Design the lower shell of a toy servo motor; all gears but the hub's are dropped into it before the motor is shut. Datum: hub axis and mid-plane, x toward the tail, sizes in mm. A drum of 22.6 diameter on the hub turns in the shell, 4.9 to 8 below the mid-plane. The shell closes a frame whose wall ends 6.3 below; round the hub, the frame's inside radius is 12.3 at the mid-plane, and grows with 1 degree of draft toward the wall's end. Upright 2 mm steel pins, feet 9.4 below, stand at (15.3, -6.2), (26.5, -8.6), (37.7, -4.1) and (48.1, -6.9). The gears on the first three reach down to 2.2, 6.2 and 6.2 below the mid-plane; a plate on the last ends 0.6 above it. The can motor, 24.2 across and 18.3 over its flats, stands at (62, 8), foot 16.7 below, flats along a line at 57 degrees; a boss 6 across under its foot reaches 18.2 below. The frame has 2.5 holes at (16, 6), (32, 6), (78, 8) and (78, -8), in tongues 3 thick about the mid-plane. The opposite shell has screw bosses over (16, 6) and (78, -8), and one at (60, -15) that ends at the mid-plane. At stall the first pin takes 80 N, shared with the opposite shell. Quantity: 100,000 a year.

This shell places the hub, the four gear pins and the can, so their seats are moulded in one piece. It is ABS with 1.5 mm walls, parted at its rim.

Each steel pin is pressed into a boss, in a seat 2.8 mm long and 0.03 mm tight. It then stands upright by itself while the gears go on. The two bosses nearest the hub carry most, and are 4.6 mm across instead of 4.2 mm. The boss farthest from the hub overhangs the can's room by 0.3 mm. Ended 11 mm below the mid-plane like the others, it would have a flat underside there, which would lock the core. So a foot under it, 0.1 mm wider all round, runs on down the room's wall into the rounding at its floor.

The hub's drum runs in a 22.8 mm bore. The wall alone would give 1.5 mm of bearing, so a collar rises from it to 4.9 mm below the mid-plane and makes that 2.9 mm. The outside of the collar, with two ribs farther out, also centres the shell in the frame.

Ribs round the can's flats and ends keep it from turning, and two low ribs carry its foot. Three screws enter from below, with their heads sunk in 5 mm pockets. Two pegs fill the frame holes that have no screw.

CAD program (build123d, mm):

```python
"""Lower motor cover."""

import math
from functools import cache
from build123d import *

PITCH = 8.0
BEAM_T = 7.8
CBORE_H = 0.8
END_PLAY = (PITCH - BEAM_T) / 2
DRAFT = 0.6  # degrees, on upright walls
SLOPE = math.tan(math.radians(DRAFT))
Z = Vector(0, 0, 1)


def polar(r, angle, about=(0, 0)):
    return about[0] + r * math.cos(math.radians(angle)), about[1] + r * math.sin(math.radians(angle))


def bearing(a, b):
    return math.degrees(math.atan2(b[1] - a[1], b[0] - a[0]))


def meet(a, from_a, b, from_b):
    """The point at these distances from a and b, left of the line from a to b."""
    d = math.dist(a, b)
    return polar(from_a, bearing(a, b) + math.degrees(math.acos((from_a**2 + d**2 - from_b**2) / (2 * from_a * d))), a)


def turned(*points):
    """A solid of revolution about z, from its half section (r, z)."""
    with BuildPart() as solid:
        with BuildSketch(Plane.XZ):
            Polygon(*points, align=None)
        revolve(axis=Axis.Z)
    return solid.part


WALL = 1.5
SCREW_CLEAR = 2.5
SCREW_POCKET_D = 5.0
BOSS_D = 5.0


def hull(circles, inset=0.0):
    """The outline that a string takes round circles (x, y, r), listed anticlockwise."""
    rounds = [((x, y), r - inset) for x, y, r in circles]
    pairs = list(zip(rounds, rounds[1:] + rounds[:1]))
    normals = [bearing(a, b) - math.degrees(math.acos((ra - rb) / math.dist(a, b))) for (a, ra), (b, rb) in pairs]
    with BuildSketch() as outline:
        with BuildLine():
            for ((a, ra), (b, rb)), before, after in zip(pairs, normals[-1:] + normals, normals):
                ThreePointArc(polar(ra, before, a), polar(ra, before + (after - before) % 360 / 2, a), polar(ra, after, a))
                Line(polar(ra, after, a), polar(rb, after, b))
        make_face()
    return outline.sketch


def corners(x0, x1, y0, y1, r):
    return [(x0 + r, y0 + r, r), (x1 - r, y0 + r, r), (x1 - r, y1 - r, r), (x0 + r, y1 - r, r)]


def pad(outline, start, end, edge=0.0, draft=DRAFT):
    """The outline drawn with draft from one height to another, its far edge rounded."""
    with BuildPart() as solid:
        extrude(Plane.XY.offset(start) * outline, amount=abs(end - start), dir=Z if end > start else -Z, taper=draft)
        if edge:
            fillet(solid.faces().sort_by(Axis.Z)[-1 if end > start else 0].edges(), edge)
    return solid.part


def post(at, d, tip, root):
    """A round boss, or the core pin of a hole: d across at its tip, and wider by the draft at its root."""
    return Pos(*at) * turned((0, tip), (d / 2, tip), (d / 2 + abs(root - tip) * SLOPE, root), (0, root))


def rib(x0, x1, y0, y1, root, tip, draft=DRAFT):
    """A block with draft on its four sides; the sizes hold at its root."""
    with BuildSketch() as base:
        with Locations(((x0 + x1) / 2, (y0 + y1) / 2)):
            Rectangle(abs(x1 - x0), abs(y1 - y0))
    return pad(base.sketch, root, tip, draft=draft)


BULB, BULB_R, BULB_H, BULB_EDGE = (62, 8), 20, 19.9, 3.5
ARM_H, ARM_EDGE, NECK_H, NECK_R = 11.8, 2.0, 7.8, 13.8
FRAME_H, FRAME_DRAFT = NECK_H - WALL, 1  # the frame reaches so far each way, and a cover sits on each side of it
ARM_FRONT, ARM_TAIL, ARM_BELLY, ARM_BACK = 12.4, 82.6, -19.6, 10.6
ARM = [(ARM_FRONT + 6, ARM_BELLY + 6, 6), (ARM_TAIL - 7, ARM_BELLY + 7, 7), (ARM_TAIL - 3, ARM_BACK - 3, 3), (ARM_FRONT + 3, ARM_BACK - 3, 3)]
NECK = [(0, 0, NECK_R), (20, ARM_BELLY + 4, 3), (20, ARM_BACK - 6, 3)]
NOSE_ANGLE, NOSE_L, NOSE_W = 57, 28.5, 19  # the nose is on the frame and the upper cover only
NOSE = Location((*BULB, 0), NOSE_ANGLE)  # the can motor's flats lie along it
JOURNAL_D = 22.6
JOURNAL_PLAY = 0.2
JOURNAL_END = PITCH / 2 + END_PLAY + CBORE_H  # the inner end of the hub's drum, and of the collar round it
REGISTER_PLAY = 0.05  # between the frame and each cover's collar and ribs
TONGUE_T = 3.0
LUG_PEGS = [(4 * PITCH, 6), (78, PITCH)]
MOTOR_SCREWS = [((2 * PITCH, 6), TONGUE_T / 2), ((78, -PITCH), TONGUE_T / 2), ((60, -15), 0)]  # place, and where the bosses end
MOTOR_SCREW_SEAT = -7.6
CAN_D = 24.2
CAN_FLATS = 18.3
CAN_FOOT = -16.7
PLATE_T = 2
GEAR_PIN_D = 2.0
GEAR_BORE = 2.1
GEAR_PIN_L = 20
SEAT_L = 2.8
GEAR_BOSS_D = 4.2
GEAR_PIN_FOOT = -9.4
GEAR_PIN_GRIP = 0.03
GEAR_PIN_LEAD = 0.35
GEAR_END_PLAY = 0.2
ENCODER_TEETH = 32
ENCODER_ANGLE = NOSE_ANGLE - 110
STAGES = [(1.0, -2.2, 2.2), (0.8, -6.2, -2.6), (0.6, 2.8, 5.8), (0.4, 6.2, 8.8)]
TRAIN = {"Output gear": (20, 0, 20, 0), "Output idler": (13, 0, 13, 0), "Third gear": (10, 0, 20, 1), "Second gear": (10, 1, 27, 2), "First gear": (9, 2, 40, 3), "Input idler": (30, 3, 30, 3), "Motor pinion": (10, 3, 10, 3)}


def centre_distance(near_hub, near_can):
    return STAGES[TRAIN[near_can][1]][0] * (TRAIN[near_hub][2] + TRAIN[near_can][0]) / 2


GEAR_AT = {"Output gear": (0, 0)}
for last, gear, angle in zip(TRAIN, list(TRAIN)[1:], (-22, -12, 22, -15)):
    GEAR_AT[gear] = polar(centre_distance(last, gear), angle, GEAR_AT[last])
GEAR_AT["Input idler"] = meet(GEAR_AT["First gear"], centre_distance("First gear", "Input idler"), BULB, centre_distance("Input idler", "Motor pinion"))
GEAR_AT["Motor pinion"] = BULB
GEAR_AT["Encoder wheel"] = polar(STAGES[3][0] * (TRAIN["Motor pinion"][0] + ENCODER_TEETH) / 2, ENCODER_ANGLE, BULB)
PINNED_GEARS = ("Third gear", "Output idler", "Second gear", "First gear")  # their pins are pressed into the lower cover
REGISTERS = [(polar(BULB_R - WALL, 115, BULB), 115, BULB_H), ((70, ARM_BELLY + WALL), -90, ARM_H)]  # place, outward way, height of the cover


def gear_span(name):
    heights = [z for stage in TRAIN[name][1::2] for z in STAGES[stage][1:]]
    return min(heights), max(heights)


def gear_boss_d(name):
    """The most loaded bosses are stouter."""
    return GEAR_BOSS_D + 0.4 * (name in ("Output idler", "Third gear"))


def motor_outlines(inset):
    """Of the arm, the neck, the bulb and the nose."""
    with BuildSketch() as bulb:
        with Locations(BULB):
            Circle(BULB_R - inset)
    return hull(ARM, inset), hull(NECK, inset), bulb.sketch, NOSE * hull(corners(8, NOSE_L, -NOSE_W / 2, NOSE_W / 2, 2.6), inset)


@cache
def cover_body(side, inset=0.0):
    """The upper (1) or lower (-1) cover from outside, or with inset the room in it."""
    arm, neck, bulb, nose = motor_outlines(inset)
    rim = side * FRAME_H
    with BuildPart() as body:
        add(pad(arm, rim, side * (ARM_H - inset), ARM_EDGE - inset))
        add(pad(bulb, rim, side * (BULB_H - inset), BULB_EDGE - inset))
        if inset < WALL:
            add(pad(neck, rim, side * (NECK_H - inset)))
        if side > 0:
            add(pad(nose, rim, BULB_H - 0.2 - inset, ARM_EDGE - inset))
    return body.part


def pin_seat(at, floor, mouth):
    """The hole of a pressed-in gear pin: a straight seat at its floor, and a lead with draft."""
    r, tight, end = GEAR_PIN_D / 2, (GEAR_PIN_D - GEAR_PIN_GRIP) / 2, floor + SEAT_L
    return Pos(*at) * turned((0, floor), (tight, floor), (tight, end), (r + 0.02, end), (r + 0.02 + (mouth - end) * SLOPE, mouth), (0, mouth))


def pin_socket(at, floor, mouth):
    """The hole in the upper cover that steadies a gear pin's free end, with a lead-in."""
    r = GEAR_BORE / 2 + (floor - mouth) * SLOPE
    return Pos(*at) * turned((0, floor), (GEAR_BORE / 2, floor), (r, mouth + GEAR_PIN_LEAD), (r + GEAR_PIN_LEAD, mouth), (0, mouth))


def wall_boss(side, at, d, face, root):
    """A boss near a cover's rim, tied to the wall by a web."""
    x, y = at
    web = Location((x, y, 0), 0 if x > BULB[0] else math.copysign(90, y)) * rib(0, BOSS_D, -0.4 * d, 0.4 * d, root, side * FRAME_H)
    return [post(at, d, face, root), web & cover_body(side, WALL / 2)]


def motor_cover(side):
    """What both covers share: wall, hub bearing and the bosses of the gear pins. The bearing's collar and two ribs register the cover in the frame."""
    wider = JOURNAL_END * math.tan(math.radians(FRAME_DRAFT)) - REGISTER_PLAY  # than the frame's room at its middle
    with BuildPart() as part:
        add(cover_body(side))
        add(cover_body(side, WALL), mode=Mode.SUBTRACT)
        add(post((0, 0), 2 * (NECK_R - WALL + wider), side * JOURNAL_END, side * FRAME_H))
        Cylinder((JOURNAL_D + JOURNAL_PLAY) / 2, 2 * ARM_H, mode=Mode.SUBTRACT)
        for at, angle, height in REGISTERS:
            root = height - WALL + 0.1
            add(Location((*at, 0), angle) * rib(-1.8, wider + (root - JOURNAL_END) * SLOPE, -0.6, 0.6, side * root, side * JOURNAL_END))
        for name in PINNED_GEARS:
            face = gear_span(name)[side > 0] + side * GEAR_END_PLAY - PLATE_T * (side < 0 and name == "First gear")
            add(post(GEAR_AT[name], gear_boss_d(name), face, side * (ARM_H - WALL / 2)))
            add(pin_seat(GEAR_AT[name], GEAR_PIN_FOOT, face) if side < 0 else pin_socket(GEAR_AT[name], GEAR_PIN_FOOT + GEAR_PIN_L + 0.2, face), mode=Mode.SUBTRACT)
    return part.part


floor, arm_floor, half_flats = WALL / 2 - BULB_H, WALL / 2 - ARM_H, CAN_FLATS / 2
with BuildPart() as part:
    add(motor_cover(-1))
    # The first gear's boss overhangs the can's room: a foot runs on down the room's wall, so that no underside locks the core
    add(post(GEAR_AT["First gear"], GEAR_BOSS_D + 0.4, WALL - ARM_H, floor) & cover_body(-1, WALL / 2))
    for at, face in MOTOR_SCREWS:
        add(post(at, SCREW_POCKET_D + 2.2, -FRAME_H, arm_floor))
        add(post(at, BOSS_D, -face, -FRAME_H))
        add(post(at, SCREW_POCKET_D, MOTOR_SCREW_SEAT, -ARM_H), mode=Mode.SUBTRACT)
        add(post(at, SCREW_CLEAR, -face, MOTOR_SCREW_SEAT), mode=Mode.SUBTRACT)
    for at, root in zip(LUG_PEGS, (arm_floor, floor)):
        add(wall_boss(-1, at, GEAR_BOSS_D - 0.4, -TONGUE_T / 2, root))
        add(post(at, SCREW_CLEAR - 0.2, TONGUE_T / 2, -TONGUE_T / 2))
    for side in (-1, 1):  # the can's nest
        add(NOSE * rib(-5, 5, side * (half_flats + 0.02), side * (half_flats + 1.3), floor, CAN_FOOT + PITCH))
        add(NOSE * rib(side * (CAN_D / 2 + 0.02), side * (CAN_D / 2 + 1.3), -4, 4, floor, CAN_FOOT + PITCH))
        add(NOSE * rib(-6, 6, side * 5, side * 6.2, floor, CAN_FOOT))

result = part.part
```
